A ball screw is held endwise by two bearings, one on each side of a fixed web, and something has to draw them together until the end play is gone, then stay put. The screw offers an M8 x 0.75 thread that starts 0.5 mm inside the outer bearing, a thrust bearing of 8 x 16 x 5 mm, and runs 6 mm beyond it. A coupling 20 mm across begins 6.5 mm past that bearing. The screw pushes and pulls with up to 565 N and reverses often, at up to 1,500 rpm. Fitters work from the side with hand tools, in a dry room. Yearly need: 1,600.

The face that presses on the bearing must be square to the thread, or it would tilt the washer. A turned ring gives that, with face and thread cut in one chucking. Free-cutting steel suits the fine thread, and 5 µm of zinc protects it.

The collar is 6 mm long, which uses the whole thread beyond the bearing and leaves 0.5 mm to the coupling. Over that length 565 N is a light load: about 4 MPa of shear on a 7.2 mm cylinder. At 15 mm across it stays within the bearing's 16 mm.

Two flats, 13 mm apart, take a thin open spanner from the side, which suits fine adjustment. An M3 set screw in the round part, a quarter turn from the flats, locks it once the play is out; the 3.5 mm wall there hides a screw 3 mm long.

The part in CadQuery (millimetres):

```python
"""Lock collar. The face that bears on the thrust bearing lies on z = 0."""

import cadquery as cq

EDGE = 0.5  # chamfer on the ring's two outer rims
M3 = (3, 0.5)
COLLAR_THREAD = (8, 0.75)
COLLAR_D, COLLAR_L, COLLAR_FLATS = 15, 6, 13
COLLAR_SET_AT = COLLAR_L / 2
LOW = (True, True, False)


r = COLLAR_D / 2
flats = cq.Workplane("XY").box(COLLAR_FLATS, 2 * COLLAR_D, COLLAR_L, centered=LOW)
set_hole = (
    cq.Workplane("XZ", origin=(0, -r, COLLAR_SET_AT)).circle(M3[0] / 2).extrude(-r)
)
collar = (
    cq.Workplane("XY")
    .circle(r)
    .extrude(COLLAR_L)
    .edges("%CIRCLE")
    .chamfer(EDGE)
    .intersect(flats)
    .faces(">Z")
    .workplane(origin=(0, 0, COLLAR_L))
    .hole(COLLAR_THREAD[0])
    .cut(set_hole)
)

result = collar
```
